A spring balancer pulls on a robot's lower arm through a rod. This part joins the rod to the arm's clevis. Distances are from the clevis pin's centre.

- The pin is 40 mm; the clevis gap is 54 mm wide. The joint swings through 136° of arm travel under load, on two needle bushes 40 × 47 × 20 with a 4 mm seal outside each.
- The rod is 36 mm, threaded M36 × 2 over 34 mm; its end lies 38 mm from the pin's centre.
- A 6 × 50 mm pin sits tight across the rod, 14 mm from its end. It must keep the rod from unscrewing at whichever half turn it stops.
- Pull: 11 kN at rest, 25 kN at full lean.
- Free room: 48 mm toward the arm, 76 mm toward the balancer.
- Workshop air; 1,500 a year.

Two bushes and two seals take 48 mm, so the eye is 50 mm wide and has 2 mm on each side in the clevis. Round the 47 mm bore its radius is 42 mm. That leaves 2 × 18.5 × 50 = 1,850 mm² of metal, or 13.5 MPa at 25 kN.

I sand-cast it in steel, which tolerates a jolt from the springs. The shape is drawn both ways from its middle plane, so it needs no core. Both faces, the bore and the nose are machined.

The nose ends 72 mm from the pin, 4 mm short of the balancer. Its M36 × 2 thread is 38 mm deep, and the hole for it stops 6.5 mm before the bore.

The cross pin's ends lie in a slot in each face, 6.2 mm wide and 10 mm long. The length allows for the thread's position, so the pin goes in at any half turn and still blocks rotation.

The part in FreeCAD (millimetres):

```python
"""Rod eye."""

import math
import FreeCAD as App
import Part
from FreeCAD import Vector

DRAFT = 1.5
STOCK = 3  # on cast faces that are machined
LEAD_IN = 0.5
ROD_D = 36
EYE_R = 42
EYE_W = 50
EYE_NOSE = 72
EYE_THREAD = 34
EYE_PITCH = 2
EYE_PIN_X = -52
# the pin is tight in the rod and lies in a slot of the eye at each end, so it goes in at any half turn of the thread
SLOT_WIDTH, SLOT_LENGTH, SLOT_SUNK = 6.2, 10, 9
BEARING_D = 47  # HK4020
TAP_RUN_OUT = 2  # in pitches


def polar(r, degrees):
    return r * math.cos(math.radians(degrees)), r * math.sin(math.radians(degrees))


def belt(z, *wheels):
    """The outline at height z that runs anticlockwise over circles (x, y, r)."""
    headings = []
    for (x0, y0, r0), (x1, y1, r1) in zip(wheels, wheels[1:] + wheels[:1]):
        headings.append(math.degrees(math.atan2(y1 - y0, x1 - x0) - math.acos((r0 - r1) / math.hypot(x1 - x0, y1 - y0))))
    bends = []
    for k, (x, y, r) in enumerate(wheels):
        sweep = (headings[k] - headings[k - 1]) % 360
        bends.append([Vector(x, y, z) + Vector(*polar(r, headings[k - 1] + sweep * f), 0) for f in (0, 0.5, 1)])
    edges = []
    for this, following in zip(bends, bends[1:] + bends[:1]):
        edges.append(Part.Arc(*this).toShape())
        edges.append(Part.LineSegment(this[-1], following[0]).toShape())
    return Part.Wire(edges)


def eye_casting():
    """The eye's outline on the parting, drawn out both ways with draft."""
    wheels = [(0, 0, EYE_R), (8 - EYE_NOSE - STOCK, 22, 8), (8 - EYE_NOSE - STOCK, -22, 8)]
    height = EYE_W / 2 + STOCK
    inset = height * math.tan(math.radians(DRAFT))
    far = [(x, y, r - inset) for x, y, r in wheels]
    half = Part.makeLoft([belt(0, *wheels), belt(height, *far)], True, True)
    return half.fuse(half.mirror(Vector(0, 0, 0), Vector(0, 0, 1))).removeSplitter()


def make_slot(z):
    """A round-ended slot, from its floor."""
    reach = (SLOT_LENGTH - SLOT_WIDTH) / 2
    r = SLOT_WIDTH / 2
    face = Part.Face(belt(z, (EYE_PIN_X - reach, 0, r), (EYE_PIN_X + reach, 0, r)))
    return face.extrude(Vector(0, 0, math.copysign(SLOT_SUNK, z)))


# both faces and the mouth
faced = Part.makeBox(EYE_NOSE + EYE_R + 1, 2 * EYE_R + 2, EYE_W, Vector(-EYE_NOSE, -EYE_R - 1, -EYE_W / 2))
eye = eye_casting().common(faced)

# bore
r = BEARING_D / 2
bore = Part.makeCylinder(r, EYE_W + 1 - LEAD_IN, Vector(0, 0, -EYE_W / 2 - 1))
lead_in = Part.makeCone(r, r + LEAD_IN, LEAD_IN, Vector(0, 0, EYE_W / 2 - LEAD_IN))
eye = eye.cut(bore.fuse(lead_in))

# socket
depth = EYE_THREAD + 4
thread = Part.makeCylinder(ROD_D / 2, depth, Vector(-EYE_NOSE, 0, 0), Vector(1, 0, 0))
run_out = Part.makeCylinder(ROD_D / 2 - EYE_PITCH / 2, TAP_RUN_OUT * EYE_PITCH, Vector(depth - EYE_NOSE, 0, 0), Vector(1, 0, 0))
eye = eye.cut(thread.fuse(run_out))

# pin slots
for floor in (SLOT_SUNK - EYE_W / 2, EYE_W / 2 - SLOT_SUNK):
    eye = eye.cut(make_slot(floor))

result = eye
Part.show(result)
```
